If a delta robot's arm swings up too far, a rubber buffer stops it, and this bracket holds the buffer. Take the robot's axis at the base plate's top as the datum, with x outwards along the arm and y up. The plate has M8 threads at x = 170 and 210, and ends at 225. The buffer is 30 mm across with an M8 stud 20 mm long; its back sits at x = 291, y = 50, and it faces outwards and down, 47.5° below level. The drive can press on it with 940 N; take 3 kN for a blow. There are 180 mm free above the plate, and the area is rinsed. 240 a year.

The blow decides the section. The bracket has a foot on the plate and an arm that leans out at 42.5°, so that its underside is square to the buffer. Cut as one profile from 20 mm aluminium plate, it has no weld or bend at the loaded corner.

The arm is 25 mm deep. The weakest section lies at the outer screw, whose hole leaves 11 mm of the width. There 3 kN × 85 mm = 255 N m gives 255,000 / (11 × 25² / 6) = 222 MPa, below the 276 at which 6061-T6 yields.

Two 9 mm holes, 40 mm apart, take M8 screws down through the 25 mm foot. The buffer's thread goes right through the arm, and its 25 mm take the whole 20 mm stud. These holes are drilled through the cut edges after the laser. The inner corner has a 10 mm radius, to ease the stress there. Anodising suits the rinsing.

CAD program (build123d, mm):

```python
"""Buffer bracket."""

import math
from build123d import *

SHOULDER_R = 200
ARM_UP = -42
HOUSING_FLAT = 68
BASE_T = 20
BUFFER_AT = 160
BUFFER_ANGLE = 0.5 - ARM_UP
BUFFER_D = 30
BUFFER_H = 20
BUFFER_THREAD = 8
BUFFER_BRACKET, BUFFER_HEEL, BUFFER_SCREWS = (20, 25), 150, (170, 210)
ARM_TUBE_D = 40
CLEAR = {3: 3.4, 4: 4.5, 5: 5.5, 6: 6.6, 8: 9, 10: 11, 12: 13.5}
LOW = (Align.CENTER, Align.CENTER, Align.MIN)
CUT = Mode.SUBTRACT
Y = Vector(0, 1, 0)


def polar(radius, angle, z=0):
    return Vector(radius * math.cos(math.radians(angle)), radius * math.sin(math.radians(angle)), z)


def facing(point, normal, x_dir=None):
    """A place whose z points along the normal."""
    return Plane(origin=point, x_dir=x_dir, z_dir=normal).location


def outline(*corners):
    """A closed sketch through corners (u, v); a third number rounds that corner."""
    with BuildSketch() as sketch:
        with BuildLine():
            Polyline(*[c[:2] for c in corners], close=True)
        make_face()
        for u, v, radius in (c for c in corners if len(c) == 3):
            fillet(sketch.vertices().sort_by_distance((u, v, 0))[0], radius)
    return Sketch([f if f.normal_at().Z > 0 else -f for f in sketch.faces()])


def buffer_place(along, off):
    """From the middle of the base plate's top, x outwards and y up: a point along and above an arm that meets its buffer."""
    return Vector(SHOULDER_R, -HOUSING_FLAT - BASE_T) + Vector(along, ARM_TUBE_D / 2 + off).rotate(Axis.Z, BUFFER_ANGLE)


(wide, deep), slope = BUFFER_BRACKET, math.tan(math.radians(BUFFER_ANGLE))
under, over = (buffer_place(BUFFER_AT + BUFFER_D / 2 + 5, BUFFER_H + off) for off in (0, deep))
shape = outline((BUFFER_HEEL, 0), (under.X - under.Y / slope, 0), (under.X, under.Y, 3), (over.X, over.Y, 10), (over.X - (over.Y - deep) / slope, deep, 10), (BUFFER_HEEL, deep, 5))
with BuildPart() as bracket:
    extrude(shape, wide / 2, both=True)
    with Locations(*[facing((r, 0, 0), Y) for r in BUFFER_SCREWS]):
        Hole(CLEAR[8] / 2)
    with Locations(facing(buffer_place(BUFFER_AT, BUFFER_H), polar(1, BUFFER_ANGLE + 90))):
        Cylinder(BUFFER_THREAD / 2, deep, align=LOW, mode=CUT)

result = bracket.part
```
